Front half of a robot's chest cover, over a frame that carries the screen. Datum: neck axis, front at −y, heights above the floor, in mm.

- Skin given by the stylist: 346 across at its widest; this half runs from 854 to 1,151 high and meets the back half at y = 5.
- Frame posts: front faces at y = −48, x = ±60, with M4 screws from behind at 928 and 1,096, undone at service.
- Screen bracket, 136 wide, passes forward between 990 and 1,074; the screen's housing hides its surroundings.
- Speaker: 40 square, holes on 33 × 33, facing forward at 955, to be sealed from the chest's inside.
- Card reader, 50 × 30 × 5, under the top at (98, −22).
- Epaulettes, 80 × 40 × 5, taped to flats on this half, centred at (±121, 5, 1,144) and falling 11° outward.
- Neck ring, 70 across.
- Shoulders: 54 across, on axes through (±184, 10, 1,082) swept back 10°; arms reach 25 inward.
- A hand's push, 30 N. 150 a year.

The screen hangs on the frame, so this is only a cover, and a 2.5 mm wall is enough. It has bosses, a baffle and a sculpted skin in one piece. At 150 a year a mould for that doesn't pay, so it is printed in resin, sanded and painted.

Four 10 mm bosses reach back to the posts, each with a 2 mm rib to the wall. They hold bonded M4 brass inserts, because threads cut in resin would wear with every service.

The speaker is screwed to a 44 mm square baffle that grows from the wall. Its 35 mm bore leads to five slots, and the chest behind it serves as the speaker's box. The card reader gets a flat pad 6 mm under the outer surface.

The bracket's window is 140 × 98 mm. The neck's opening is 71 mm and the shoulders' are 57 mm, each a little over what passes.

The model, in build123d:

```python
"""Chest front. The speaker seals against a baffle and sounds forward, from under the screen; the chest is its box."""

import functools
import math
from build123d import *

SIDES = (1, -1)
UP = (0, 0, 1)
DOWN = (0, 0, -1)
FRONT = (0, -1, 0)
BACK = (0, 1, 0)
RIGHT = (-1, 0, 0)
CUT, KEEP = Mode.SUBTRACT, Mode.INTERSECT
PILOT = {2.2: 1.8, 2.9: 2.4, 3.5: 2.9}  # holes for tapping screws
INSERT = {3: (4, 6), 4: (5, 8)}  # threaded brass inserts: across, long
FAR = 1000


def corners(width, height, x=0, y=0):
    return [(x + a * width / 2, y + b * height / 2) for a in SIDES for b in SIDES]


BASE = ((4, 261.5, -171, 269, 12, 2.15, 22, 0), (45, 259, -168, 266, 12, 2.15, 22, 0), (100, 252, -161, 258, 12, 2.15, 22, 0),
        (140, 242, -153, 247, 12, 2.15, 21, 0), (175, 228, -143, 233, 12, 2.15, 20, 0))
DRESS = ((180, 229, -154, 231, 8, 2.1, 17, 0), (222, 215, -143, 217, 8, 2.1, 16, 0), (304, 178, -118, 181, 8, 2.1, 13, 0),
         (385, 136, -92, 141, 8, 2.1, 10, 0), (450, 104, -74, 110, 8, 2.1, 7, 0), (505, 89, -66, 95, 8, 2.1, 4, 0),
         (570, 86, -64, 92, 8, 2.1, 3, 0), (628, 97, -67, 98, 8, 2.1, 3, 0), (709, 114, -73, 108, 8, 2.2, 3, 0),
         (770, 124, -77, 113, 8, 2.3, 4, 0), (808, 128, -77, 114, 8, 2.3, 4, 0), (835, 123, -75, 110, 8, 2.3, 4, 0),
         (895, 99, -68, 89, 8, 2.4, 3, 0))
CHEST = ((845, 99, -64, 85, 6, 2.5, 2, 0), (880, 102, -66, 87, 6, 2.5, 2, 0), (940, 111, -76, 92, 6, 2.5, 3, 0),
         (980, 122, -81, 93, 6, 2.5, 3, 0), (1015, 143, -83, 92, 6, 2.5, 3, 0), (1048, 166, -81, 88, 6, 2.6, 2, 0),
         (1085, 173, -75, 81, 6, 2.6, 1, 0), (1118, 171, -65, 71, 6, 2.6, 0, 0), (1133, 158, -55, 61, 6, 2.6, 0, 0),
         (1143, 118, -47, 51, 6, 2.5, 0, 0), (1151, 62, -40, 42, 2, 2.3, 0, 0))
HEAD = ((1181, 31, -48, 42, 0, 2.1, 0, 0), (1195, 46, -63, 55, 1, 2.1, 0, 0), (1215, 64, -75, 72, 3, 2.1, 0, 0),
        (1235, 78, -81, 85, 4, 2.1, 0, 0), (1258, 88, -84, 94, 5, 2.1, 0, 0), (1282, 93, -85, 98, 5, 2.1, 0, 0),
        (1310, 94, -86, 98, 5, 2.1, 0, 0), (1334, 89, -84, 90, 4, 2.1, 0, 0), (1348, 82, -79, 83, 3, 2, 0, 0),
        (1362, 73, -71, 75, 2, 2, 0, 0), (1400, 49, -47, 51, 2, 2, 0, 0), (1418, 29, -27, 31, 2, 2, 0, 0), (1427, 11, -9, 13, 2, 2, 0, 0))
NOSE = ((1236, 4, -79, -73, -76, 2, 0, 0), (1240, 10, -88, -70, -78, 2, 0, 0), (1246, 12, -93, -70, -79, 2, 0, 0),
        (1256, 10, -91, -72, -80, 2, 0, 0), (1270, 8, -87, -74, -80, 2, 0, 0), (1284, 5, -83, -76, -80, 2, 0, 0))
UPPER_ARM = ((-178, 29.5, -31, 31, 0, 2.2, 0, -9), (-150, 32, -34, 34, 0, 2.2, 0, -6), (-90, 35, -38, 38, 0, 2.2, 0, -1),
             (-40, 37, -40, 40, 0, 2.3, 0, 1), (-8, 39, -40, 40, 0, 2.3, 0, -1), (12, 39, -37, 37, 0, 2.3, 0, -5),
             (24, 35, -31, 31, 0, 2.3, 0, -10), (34, 26, -21, 21, 0, 2.2, 0, -15), (40, 13, -9, 9, 0, 2.1, 0, -19))  # from the shoulder
FOREARM = ((-145, 22, -23, 23, 0, 2.2, 0, -22), (-126, 24, -25, 25, 0, 2.2, 0, -18), (-86, 29.5, -29, 29, 0, 2.2, 0, -12),
           (-46, 32, -31, 31, 0, 2.2, 0, -6), (-10, 30.5, -30, 30, 0, 2.2, 0, -1.5), (8, 29, -28, 28, 0, 2.2, 0, -0.5),
           (17, 25.5, -23.5, 23.5, 0, 2.2, 0, 0), (22, 19, -16, 16, 0, 2.2, 0, 0), (24.5, 10, -7, 7, 0, 2.1, 0, 0))  # from the elbow
PALM = ((-72, 7, -27, 27, 0, 3, 0, -13), (-62, 10, -30, 30, 0, 3, 0, -10.5), (-45, 11.5, -29, 29, 0, 2.8, 0, -7.5),
        (-26, 13.5, -23, 23, 0, 2.4, 0, -4), (-12, 17, -19.5, 19.5, 0, 2, 0, -0.5), (-1, 18, -19, 19, 0, 2, 0, 0))  # from the wrist
TURNS, CREASE = (0, 10, 18, 27, 39, 55, 72, 90, 112, 135, 157, 180), 23  # degrees from the front: a section's points, the facet's edge
RESIN_WALL = 2.5
SEAM = 0.15
BOND = 0.1
CHEST_SPLIT = 5
CHEST_LOW = 854
CHEST_BACK_LOW = 870
CHEST_TOP = 1151
FRAME_POST = 12
FRONT_POST = (60, -42)
CHEST_SCREWS_Z = (928, 1096)
SPEAKER_AT, SPEAKER_HOLES, BAFFLE, BAFFLE_BORE = (0, -69, 955), 33, 44, 35
READER_AT, READER_SIZE, READER_DEEP = (98, -22), (50, 30, 5), 6
SHOULDER = (184, 10, 1082)
SWEEP = 10  # the axis is swept back so that the raised arm passes the screen
CHEST_FLAT = 27
STOP_PIN = (8, 40)
STOP_PIN_R = 23
SHOULDER_OPENING = 2 * STOP_PIN_R + STOP_PIN[0] + 3
EPAULETTE_AT = (121, 5, 1144)
EPAULETTE_SLOPE = 11
COLLAR_D = 70
CHEST_WINDOW = (140, 980, 1078)


def arm_frame(side):
    return Location((side * SHOULDER[0], *SHOULDER[1:]), (0, 0, side * SWEEP))


def outward(side):
    """The arm's frame, with +x away from the body on either side."""
    return arm_frame(side) * Rot(0, 0, 0 if side > 0 else 180)


def drive_frame(side, s=0):
    """On the shoulder's axis, s inside the arm's middle: +z inward, +y up."""
    return outward(side) * Location(Plane((-s, 0, 0), FRONT, RIGHT))


def epaulette_frame(side):
    return Location((side * EPAULETTE_AT[0], *EPAULETTE_AT[1:]), (0, 0, 0 if side > 0 else 180)) * Rot(0, EPAULETTE_SLOPE, 0)


def ring(z, half, front, back, mid, n, facet, x):
    """The points of one section, from the middle of the back round by +x."""
    points = []
    for turn in (*TURNS[::-1], *(-t for t in TURNS[1:-1])):
        s, c = math.sin(math.radians(turn)), math.cos(math.radians(turn))
        r = (abs(s) ** n + abs(c) ** n) ** (-1 / n)
        y = mid - r * c * (mid - front + facet if c > 0 else back - mid) + facet * max(1 - (turn / CREASE) ** 2, 0)
        points.append(Vector(x + half * r * s, y, z))
    return points


def faired(rows, step):
    """Rows at even steps, on curves that pass through the given ones and never overshoot them."""
    runs = [math.hypot(b[0] - a[0], max(abs(v - u) for u, v in zip(a[1:4], b[1:4]))) for a, b in zip(rows, rows[1:])]
    rates = [[(v - u) / h for u, v in zip(a, b)] for a, b, h in zip(rows, rows[1:], runs)]
    slopes = [rates[0], *([2 * p * q / (p + q) if p * q > 0 else 0 for p, q in zip(a, b)] for a, b in zip(rates, rates[1:])), rates[-1]]
    count, out = round(sum(runs) / step), []
    for i in range(count + 1):
        s, k = i * sum(runs) / count, 0
        while k < len(runs) - 1 and s > runs[k]:
            s, k = s - runs[k], k + 1
        t, h = s / runs[k], runs[k]
        out.append([(1 + 2 * t) * (1 - t) ** 2 * a + t * (1 - t) ** 2 * h * p + t * t * (3 - 2 * t) * b + t * t * (t - 1) * h * q
                    for a, b, p, q in zip(rows[k], rows[k + 1], slopes[k], slopes[k + 1])])
    return out


STEPS = {BASE: 35, DRESS: 32, CHEST: 20, HEAD: 20, NOSE: 7, UPPER_ARM: 13, FOREARM: 10, PALM: 12}


@functools.cache
def skin(rows, inset=0.0):
    """The smooth solid through rows, or what lies inset inside it; an end stays at its height where the skin is steep, and moves in too where it is nearly flat."""
    grid = [ring(*row) for row in faired(rows, STEPS[rows])]
    knots = [180 - t for t in (*TURNS[::-1], *(-t for t in TURNS[1:]))]
    wires = []
    for i, row in enumerate(grid):
        below, above = grid[max(i - 1, 0)], grid[min(i + 1, len(grid) - 1)]
        line = Edge.make_spline(row, periodic=True, parameters=knots)
        points = [p + line.tangent_at(p).cross(b - a).normalized() * inset for p, a, b in zip(row, below, above)]
        if i in (0, len(grid) - 1):
            level = sum(p.Z for p in points) / len(points)
            points = [Vector(p.X, p.Y, level) if abs(level - row[0].Z) > 0.6 * abs(inset) else p + (b - a) * ((row[0].Z - p.Z) / (b.Z - a.Z))
                      for p, a, b in zip(points, below, above)]
        wires.append(Wire([Edge.make_spline(points, periodic=True, parameters=knots)]))
    return Solid.make_loft(wires)


def spot(solid, start, way):
    """The plane where a ray first meets the solid: z along the outward normal, x level."""
    point, normal = min(solid.find_intersection_points(Axis(start, way)), key=lambda hit: (hit[0] - Vector(start)).length)
    normal = normal if normal.dot(Vector(way)) < 0 else -normal
    return Plane(point, Vector(UP).cross(normal), normal)


def slab(x=(-FAR, FAR), y=(-FAR, FAR), z=(-FAR, 2 * FAR)):
    (x0, x1), (y0, y1), (z0, z1) = sorted(x), sorted(y), sorted(z)
    return Solid.make_box(x1 - x0, y1 - y0, z1 - z0, Plane((x0, y0, z0)))


def rods(starts, way, d, length, mode=Mode.ADD):
    """Round bosses, or with CUT holes, from each start along way."""
    add([Solid.make_cylinder(d / 2, length, Plane(Vector(start), z_dir=way)) for start in starts], mode=mode)


def insert_seats(starts, way, d):
    """Blind holes for bonded inserts, with room for the screw's tip."""
    across, length = INSERT[d]
    rods(starts, way, across + BOND, length + 2, CUT)


def chest_half(way, bosses, boss_d, inside, pads=()):
    """A chest shell with flat shoulder walls, ribs and bosses. The solids inside grow from its wall; pads (x, y, z, d, t) are flat panels for buttons."""
    with BuildPart() as room:
        add(skin(CHEST, RESIN_WALL))
        add(slab(z=(CHEST_TOP - RESIN_WALL, 2 * FAR)), mode=CUT)
        add([outward(side) * slab(x=(-CHEST_FLAT - RESIN_WALL, 100)) for side in SIDES], mode=CUT)
        rods(bosses, (0, way, 0), boss_d, 80, CUT)
        add([slab((x - 1, x + 1), (y + way * 4, way * 150), (z - 12, z + 12)) for x, y, z in bosses], mode=CUT)  # ribs
        add(inside, mode=CUT)
        for x, y, z, d, t in pads:
            rods([(x, y - t, z)], BACK, d, 30, CUT)
    with BuildPart() as shell:
        add(skin(CHEST))
        add([epaulette_frame(side) * slab((-36, 36), (-17, 17), (-12, -BOND)) for side in SIDES])
        add([epaulette_frame(side) * slab((-44, 44), (-22, 22), (-BOND, 20)) for side in SIDES], mode=CUT)
        add([outward(side) * slab(x=(-CHEST_FLAT, 100)) for side in SIDES], mode=CUT)
        for x, y, z, d, t in pads:
            rods([(x, y - t, z)], BACK, d - 5, t)
            rods([(x, y, z)], BACK, d - 5, 20, CUT)
        add(slab(y=(CHEST_SPLIT + way * SEAM, way * FAR), z=(CHEST_LOW if way < 0 else CHEST_BACK_LOW, 2 * FAR)), mode=KEEP)
        add(room.part, mode=CUT)
        rods([(0, 0, CHEST_TOP - 15)], UP, COLLAR_D + 1, 30, CUT)
        add([drive_frame(side, CHEST_FLAT - 5) * Solid.make_cylinder(SHOULDER_OPENING / 2, 8) for side in SIDES], mode=CUT)
    return shell.part


def post_screws(post, way, levels=CHEST_SCREWS_Z):
    """Points on the face of a pair of chest posts that looks along way."""
    return [(side * post[0], post[1] + way * FRAME_POST / 2, z) for z in levels for side in SIDES]


def speaker_screws():
    return [(x, SPEAKER_AT[1], z) for x, z in corners(SPEAKER_HOLES, SPEAKER_HOLES, SPEAKER_AT[0], SPEAKER_AT[2])]


@functools.cache
def reader_seat():
    """Under the top of the chest, before the left epaulette, where the visitor lays a card; z points in."""
    top = spot(skin(CHEST), (*READER_AT, 2 * FAR), DOWN).offset(-READER_DEEP)
    return Location(Plane(top.origin, Vector(BACK).cross(top.z_dir), -top.z_dir))


bosses, (x, y, z), (long, wide, _) = post_screws(FRONT_POST, -1), SPEAKER_AT, READER_SIZE
baffle = slab((x - BAFFLE / 2, x + BAFFLE / 2), (y, -150), (z - BAFFLE / 2, z + BAFFLE / 2)).cut(Solid.make_cylinder(BAFFLE_BORE / 2, 30, Plane(SPEAKER_AT, z_dir=FRONT)))
pad = reader_seat() * slab((-long / 2, long / 2), (-wide / 2, wide / 2), (-2 * READER_DEEP, 0))
with BuildPart() as shell:
    add(chest_half(-1, bosses, 10, [baffle, pad]))  # baffle and reader's pad
    insert_seats(bosses, FRONT, 4)
    rods(speaker_screws(), FRONT, PILOT[2.9], 6.3, CUT)
    width, low, high = CHEST_WINDOW
    with BuildSketch(Plane.XZ.offset(55)):  # window and grille, behind the screen
        with Locations((0, (low + high) / 2)):
            RectangleRounded(width, high - low, 6)
        for rise, length in ((-7.5, 30), (-2.5, 33), (2.5, 33), (7.5, 30), (12.5, 22)):
            with Locations((x, z + rise)):
                SlotOverall(length, 3)
    extrude(amount=50, mode=CUT)

result = shell.part
```
